Two 30 kg batteries ride side by side in the sheet-steel case of an outdoor lifter, and each needs a soft layer between it and the floor. The battery's base is 306 by 168 mm. From its centre, two button screw heads, 14 mm across and 4.4 mm high, stand on the floor 56.5 mm toward the machine's middle, one 52 mm to the front and one 53 mm to the rear. A 16 mm access hole, 14 mm off centre across the width, must stay open for a key. The case is 182 mm wide inside, and a stop stands 153.5 mm from the centre at the inner end. The layer must resist damp and vibration and fit left and right alike. That makes 400 a year.

The screw heads set the thickness. They stand 4.4 mm high, so a 5 mm sheet keeps the battery 0.6 mm above them. It hardly settles: 294 N on some 47,000 mm² is 0.006 MPa. EPDM stands damp and weather, and a flat shape can be cut straight from sheet.

The mat is 300 by 168 mm, so it ends 3 mm inside the battery at each end and clears the stop. Only two screw heads lie under each battery, but I cut four 24 mm holes, symmetrical about the centre. One mat then fits both sides and can't be laid the wrong way round.

The key's hole reaches 14 + 8 = 22 mm from the centre, so a central 44 mm hole uncovers it whichever way the mat lies. The mat is glued to the floor.

CAD program (CadQuery, mm):

```python
"""Battery mat."""

import cadquery as cq

KEEL_X = 125.5
CASE_SCREWS = [(s * KEEL_X, y) for s in (-1, 1) for y in (-280, -385)]
BATTERY = (306, 168, 208)
BATTERY_X = 182
MAT_T = 5

mat = (
    cq.Workplane("XY")
    .box(BATTERY[0] - 6, BATTERY[1], MAT_T, centered=(True, True, False))
    .edges("|Z")
    .fillet(5)
    .faces(">Z")
    .workplane(origin=(0, 0, MAT_T))
    .rarray(2 * (BATTERY_X - KEEL_X), CASE_SCREWS[0][1] - CASE_SCREWS[1][1], 2, 2)
    .hole(24)
    .faces(">Z")
    .workplane(origin=(0, 0, MAT_T))
    .hole(44)
)

result = mat
```
